Lid for the electronics bay of a robot joint, and heat sink for its transistors. Datum is the bay's rim: 106 mm outside, 102 mm inside, with five M2.5 screws on 98.8 mm at 36° and every 72°, each in a 6 mm boss that joins the wall in 4.2 mm radii.

Three transistor pairs lie 26.5 mm from the centre at 0°, 72° and -72°, their tops 4.9 mm below the rim. Each has a soft pad, 10 x 26 x 2 mm, to be squeezed by 0.4 mm. Conduction alone heats a pair with about 8 W for two seconds at peak.

Sockets pass through at x = -31: power at y = ±21.5, 5.2 x 10.2 mm, 3.5 mm above the rim; CAN at y = ±6.2, 5.75 x 9.9 mm, 0.2 mm below it. Fingers must reach the CAN plugs. The lid may rise no more than 3 mm. We need 1,000 yearly.

The transistors need metal close above them, so the lid is 6061-T6, milled from plate on both sides and anodised.

The plate is 2 mm thick. Three lands, 11 x 27 mm, stand 3.3 mm down from it and leave 1.6 mm for each 2 mm pad, which is the squeeze asked for. At 6 W/mK over the pair's 232 mm² of tops, a pad adds about 1.2 K/W, or 9 K at 8 W.

The CAN sockets end below the rim, where a flat lid would bury them. They stand in a well of 26 x 27 mm with a floor 1.2 mm thick, which leaves room for fingers round the plugs. The power sockets pass straight through. Every opening clears its socket by 0.65 mm per side, for the sockets' position on the board. Its corner radii are 1 mm, which leaves 0.5 mm at a socket's square corners; radii of 1.7 mm would leave only 0.2 mm, and the lid's play of 0.1 mm in the bay would take half of that. A 2 mm cutter mills them, at most 2 mm deep.

Five arcs, 1 mm deep, centre the lid in the bay between its screw bosses. The screws are countersunk.

The model, in CadQuery:

```python
"""Cover, drawn with the bay's rim at z = 57 and the lid's outside towards +Z."""

import math
import cadquery as cq

THREADS = {2: (0.4, 1.6, 2.4), 2.5: (0.45, 2.05, 2.7), 3: (0.5, 2.5, 3.4), 5: (0.8, 4.2, 5.5)}
SMALL_SCREW = 2.5
COUNTERSINK_D = 5.4
BAY_R, BAY_WALL, BAY_Z = 51, 2, 57  # electronics bay
COVER_SCREW_R = 49.4
COVER_T, COVER_LIP, COVER_LIP_R, COVER_LIP_ARC = 2, 1, 49.4, 44
PORT_PLAY, PORT_CORNER = 1.3, 1  # a larger radius would crowd the sockets' square corners
WELL, WELL_CORNER, WELL_WALL = (26, 27), 4.2, 1.2  # finger room round the CAN plugs
BOARD_Z = 48.2
BOARD_T = 1.6
BOARD_TOP = BOARD_Z + BOARD_T
BOARD_POSTS = 5
BRIDGE_ANGLES = [k * 360 / BOARD_POSTS for k in (1, 0, -1)]  # each half bridge, a pair of transistors, lies midway between two screws
FET_X = 26.5
FET = (9.9, 11.7, 2.3)
PAD, PAD_SQUEEZE = (10, 26, 2), 0.4
POWER_AT, POWER_BODY = [(-31, 21.5), (-31, -21.5)], (5.2, 10.2, 10.7)  # AMASS XT30UPB
BUS_X, BUS_SIDE, BUS_BODY = -31, 6.2, (5.75, 9.9, 7)  # JST XH


def polar(radius, angle):
    return radius * math.cos(math.radians(angle)), radius * math.sin(math.radians(angle))


def spread(count, start=0):
    return [start + 360 * k / count for k in range(count)]


def rounded_blocks(places, width, height, corner, z0, z1):
    return (
        cq.Workplane("XY", origin=(0, 0, z0))
        .pushPoints(places)
        .rect(width, height)
        .extrude(z1 - z0)
        .edges("|Z")
        .fillet(corner)
    )


BOARD_POST_ANGLES = spread(BOARD_POSTS, 180 / BOARD_POSTS)
COVER_HOLES = [polar(COVER_SCREW_R, a) for a in BOARD_POST_ANGLES]
BUS_AT = [(BUS_X, side * BUS_SIDE) for side in (1, -1)]
LAND_Z = BOARD_TOP + FET[2] + PAD[2] - PAD_SQUEEZE


def lip():
    """One of the arcs that centre the cover in the bay, between the screw bosses."""
    inner, outer, half = COVER_LIP_R, BAY_R - 0.1, COVER_LIP_ARC / 2
    return (
        cq.Workplane("XY", origin=(0, 0, BAY_Z - COVER_LIP))
        .moveTo(*polar(outer, -half))
        .threePointArc(polar(outer, 0), polar(outer, half))
        .tangentArcPoint(polar(inner, half), relative=False)
        .threePointArc(polar(inner, 0), polar(inner, -half))
        .tangentArcPoint(polar(outer, -half), relative=False)
        .close()
        .extrude(COVER_LIP)
    )


def well(z0, z1, wall=0):
    return rounded_blocks(
        [(BUS_X, 0)], WELL[0] + 2 * wall, WELL[1] + 2 * wall, WELL_CORNER + wall, z0, z1
    )


cover = cq.Workplane("XY", origin=(0, 0, BAY_Z)).circle(BAY_R + BAY_WALL).extrude(COVER_T)

for angle in spread(BOARD_POSTS):
    cover = cover.union(lip().rotate((0, 0, 0), (0, 0, 1), angle))

# What stands down from the cover: a land over each half bridge, and the finger well.
land = rounded_blocks([(FET_X, 0)], PAD[0] + 1, PAD[1] + 1, 1, LAND_Z, BAY_Z)
for angle in BRIDGE_ANGLES:
    cover = cover.union(land.rotate((0, 0, 0), (0, 0, 1), angle))
cover = cover.union(well(LAND_Z, BAY_Z, WELL_WALL))
cover = cover.cut(well(LAND_Z + WELL_WALL, BAY_Z + COVER_T))

for places, body in ((POWER_AT, POWER_BODY), (BUS_AT, BUS_BODY)):
    cover = cover.cut(
        rounded_blocks(
            places, body[0] + PORT_PLAY, body[1] + PORT_PLAY, PORT_CORNER, LAND_Z, BAY_Z + COVER_T
        )
    )

cover = (
    cover.faces(">Z")
    .workplane(origin=(0, 0, BAY_Z + COVER_T))
    .pushPoints(COVER_HOLES)
    .cskHole(THREADS[SMALL_SCREW][2], COUNTERSINK_D, 90)
)

result = cover
```
